A camera head turns by worm gear on two axes. One end of each worm's bearing block must be closed, and the axis needs a home switch nearby.

- The block's end face is 36 x 42 mm. Its 22 mm bearing bore lies midway along the 42 and 15 mm from one long edge, with M3 threads 16 mm either side of it along the 42.
- The worm ends 1.2 mm inside that face.
- A disc spring, 20 mm outside and 10.2 inside, preloads the bearing. It pushes outward with its inner edge: 250 N always, 320 N at peak torque.
- The slotted switch stands on a surface 3 mm outside the end face. Its two 3.2 mm holes lie 40 mm sideways from the bore's centre, past that edge and square to the line of the M3 threads, at -4 and +5 along that line. Its base is 7 mm high. From +12 along that line its fork reaches 10 mm back past the surface.
- The worm wheel turns beside the block, with its axis 40 mm sideways from the bore's centre. Behind the switch's holes its teeth come within 0.5 mm of the plane of the end face.
- 120 a year, inside a sealed housing.

One flat plate can do both jobs, because the switch's surface lies just 3 mm outside the block.

The spring bears on a ring only 10 mm across, and the shaft stops short of the face. The plate is therefore closed over the bore; an opening there would leave the spring no seat.

Across the two screws, 32 mm apart, 320 N gives 2.6 N m. A plate 30 wide and 3 thick sees 57 MPa, low for stainless 304, and at the constant 250 N it bends about 0.01 mm, so the preload stays.

A 21 mm wide arm reaches 47 mm sideways from the bore's centre and carries the switch. Its two M3 holes are tapped straight into the plate: 3 mm gives six turns, plenty for a switch of a few grams, and no nuts have to be held behind it. The wheel's teeth pass 0.5 mm behind the arm, so the switch's screws are M3 x 10, which end flush with the arm's back; longer ones would foul the wheel. The arm's edge stops 1 mm short of the switch's fork.

The outline is laser cut; the tapped holes and the countersunk fixing holes are drilled in a jig.

The model, in FreeCAD:

```python
"""Switch plate. The seat of the far bearing's disc spring, with an arm for the home switch."""

import FreeCAD as App
import Part
from FreeCAD import Vector


def sink_d(d):
    return 2.24 * int(d) + 0.04


MODULE = 1.25
WHEEL_TEETH = 50
WORM_D = 17.5
WHEEL_R = MODULE * WHEEL_TEETH / 2
CENTRES = WHEEL_R + WORM_D / 2
YOKE_HALF = 21
YOKE_TIP = -15
RETAINER_T = 3
RETAINER_SCREWS = [(0, -16), (0, 16)]
SWITCH_SCREWS = [(-CENTRES, -4), (-CENTRES, 5)]
SWITCH_HOLE_D = 3
RETAINER_HOLE_D = 3.4

width = 2 * YOKE_HALF - 1
plate = Part.makeBox(-2 * YOKE_TIP, width, RETAINER_T, Vector(YOKE_TIP, -width / 2, 0))
corners = [e for e in plate.Edges if abs(e.CenterOfMass.z - RETAINER_T / 2) < 1e-6]
plate = plate.makeFillet(3, corners)

arm_end = -CENTRES - 7
arm = Part.makeBox(YOKE_TIP - arm_end, 21, RETAINER_T, Vector(arm_end, -10, 0))
corners = [
    e for e in arm.Edges
    if abs(e.CenterOfMass.z - RETAINER_T / 2) < 1e-6 and abs(e.CenterOfMass.x - arm_end) < 1e-6
]
arm = arm.makeFillet(3, corners)

plate = plate.fuse(arm).removeSplitter()

holes = []
for x, y in RETAINER_SCREWS:
    sink_depth = (sink_d(RETAINER_HOLE_D) - RETAINER_HOLE_D) / 2
    holes.append(Part.makeCylinder(RETAINER_HOLE_D / 2, RETAINER_T, Vector(x, y, 0)))
    holes.append(Part.makeCone(RETAINER_HOLE_D / 2, sink_d(RETAINER_HOLE_D) / 2, sink_depth,
                               Vector(x, y, RETAINER_T - sink_depth)))
for x, y in SWITCH_SCREWS:
    holes.append(Part.makeCylinder(SWITCH_HOLE_D / 2, RETAINER_T, Vector(x, y, 0)))

for hole in holes:
    plate = plate.cut(hole)

result = plate.removeSplitter()
Part.show(result)
```
